This is the outer cover on one face of a pocket tool's handle. It encloses a blade and gives the palm something to press on.

Datum: front pivot; x to the tail, y toward the side where blades come out, z from the handle's middle plane.
- Pins of 4.96 mm at x = 0 and 94, clamped under 8 mm heads. Inner face at z = 8.35.
- The blade, at z = 5.65 to 8.05, rests shut at y = -8.1. It lands there only up to z = 6.45, and is bevelled at 45° from there outward. Open, its heel needs a stop at x = 3.55, y = -6.3 to -8.9, for about 600 N.
- The thumb must reach a lock grip at x = 9 to 21, y = 6.
- Folded jaws enter from the back, with half thickness 4 at x = 27 and 1.2 at their tips, x = 65. Close the back as far as they and a lock from x = 77.5 allow. The opposite cover's edge is at z = -5.75.
- Between jaws and blade stands the handle's inner wall, at z = 4.35 to 5.35. It reaches back to y = -9.3 as far as x = 50, and only to y = -7.4 from x = 51.5 to 77.
- The lock's ears move behind y = -6 from x = 89.8.
- The neighbouring handle's space starts at y = -9.6.

We need 100,000 a year.

One pressed sheet can be face, back and blade stop together. I use 1.2 mm 420 stainless: blanked, pressed, trimmed, pierced, then spring tempered. The back flange has an inside bend of 1.8 mm, 1.5 times the sheet, so that it doesn't crack.

The flange's inside, at y = -8.1, is the rest for the shut blade. Its front end, at x = 3.55, stops the heel of the open one.

The front edge is cut back to y = 0.4 between x = 8 and 26, which bares the lock grip.

Along the jaws the flange ends at z = 5.75, 0.4 mm short of the inner wall, which stands in its way as far as x = 50. From x = 53 it steps inward with their taper, from z = 3.2 to 1.7, and clears the tips by 0.5 mm. Past them a bridge 8 mm wide crosses to within 0.5 mm of the opposite cover, so the palm bears on a closed back there. Behind x = 89.3 the flange stops, to free the ears.

The face carries a panel raised by 0.4 mm and a bead.

The part in CadQuery (millimetres):

```python
"""Bridge cover."""

from math import radians, sin, tan
import cadquery as cq

JAW_T = 8
WASHER_T = 0.3
LINER_T = 1
BLADE_T = 2.4
COVER_T = 1.2
CHANNEL = JAW_T / 2 + WASHER_T + 0.05  # room to slide the washers in
TROUGH = CHANNEL + LINER_T
BLADE_Z = TROUGH + WASHER_T
COVER_Z = BLADE_Z + BLADE_T + WASHER_T
FACE = COVER_Z + COVER_T
EYE_D = 5
SPAN, BACK, FRONT, STOP_X = 94, 9.3, 8.2, 3.5
COVER_R, RELIEF, FLANGE_Z, FLANGE_FROM, FLANGE_TO = 1.8, 0.4, TROUGH + 0.4, STOP_X + 0.05, 89.3
STEP_FROM, STEP_TO, STEP_Z, STEP_END_Z, BRIDGE_FROM, BRIDGE_TO, BRIDGE_Z = 52, 65, 3.2, 1.7, 69, 77, 0.5 - FLANGE_Z  # the step follows the folded jaws' taper
COVER = [(FLANGE_FROM, -BACK - 1), (FLANGE_FROM, -6, 0.7), (1.8, -6, 0.7), (0.8, -7, 1), (-7.6, -7, 7.2), (-7.6, 7.9, 7.5), (5.8, 7.9, 5.5), (8, 0.4, 1.5),
         (26.3, 0.4, 2), (31.4, FRONT, 1.5), (85.5, FRONT, 3), (88, 7.4, 2), (91, 8, 5), (101.7, 8, 9.5), (101.7, -5.7, 2), (FLANGE_TO, -5.7, 0.8), (FLANGE_TO, -BACK - 1)]
PANEL = [(5.6, -5.8, 5), (70.5, -5.8, 1.5), (72.8, -4.2, 1.5), (87, -4.2, 3.5), (87, 5.4, 3.5), (5.6, 5.4, 5)]
BEAD, BEAD_H = [(24, 4.1, 1.4), (86.5, 4.1, 1.3), (84, 7.2, 1.5), (24, 7.2, 1.4)], 0.7
BRIDGE = [(x, z, 0.6) for x, z in ((STEP_FROM, FLANGE_Z), (STEP_FROM + 1, STEP_Z), (STEP_TO, STEP_END_Z), (STEP_TO, 4), (BRIDGE_FROM, 4), (BRIDGE_FROM, BRIDGE_Z),
                                   (BRIDGE_TO, BRIDGE_Z), (BRIDGE_TO, FLANGE_Z))]


def outline(sketch, corners):
    """Draw a closed outline through (x, y[, radius]) corners on a workplane."""
    points = [cq.Vector(c[0], c[1], 0) for c in corners]
    for i, corner in enumerate(corners):
        point = points[i]
        radius = corner[2] if len(corner) > 2 else 0
        back = (points[i - 1] - point).normalized()
        ahead = (points[(i + 1) % len(points)] - point).normalized()
        half = back.getAngle(ahead) / 2
        start = point + back * (radius / tan(half))
        sketch = sketch.lineTo(start.x, start.y) if i else sketch.moveTo(start.x, start.y)
        if radius:
            middle = point + (back + ahead).normalized() * (radius / sin(half) - radius)
            end = point + ahead * (radius / tan(half))
            sketch = sketch.threePointArc((middle.x, middle.y), (end.x, end.y))
    return sketch.close()


def cover_form(depth):
    """All that lies deeper than depth under a cover's outer face."""
    form = outline(
        cq.Workplane("YZ").workplane(offset=-15),
        [(depth - BACK, -12), (15, -12), (15, FACE - depth), (depth - BACK, FACE - depth, COVER_R + COVER_T - depth)],
    ).extrude(125)
    for corners, height in ((PANEL, RELIEF), (BEAD, BEAD_H)):
        raised = outline(cq.Workplane("XY").workplane(offset=FACE - depth), corners)
        if depth:
            raised = raised.offset2D(-depth * tan(radians(22.5)))
        form = form.union(raised.extrude(height, taper=45))
    return form


plan = outline(cq.Workplane("XY"), COVER).extrude(15, both=True)
side = outline(
    cq.Workplane("XZ"),
    [(-10, FLANGE_Z), *BRIDGE, (105, FLANGE_Z), (105, 15), (-10, 15)],
).extrude(15, both=True)
eyes = cq.Workplane("XY").pushPoints([(0, 0), (SPAN, 0)]).circle(EYE_D / 2).extrude(15, both=True)

result = (
    cover_form(0)
    .cut(cover_form(COVER_T))
    .intersect(plan)
    .intersect(side)
    .cut(eyes)
)
```
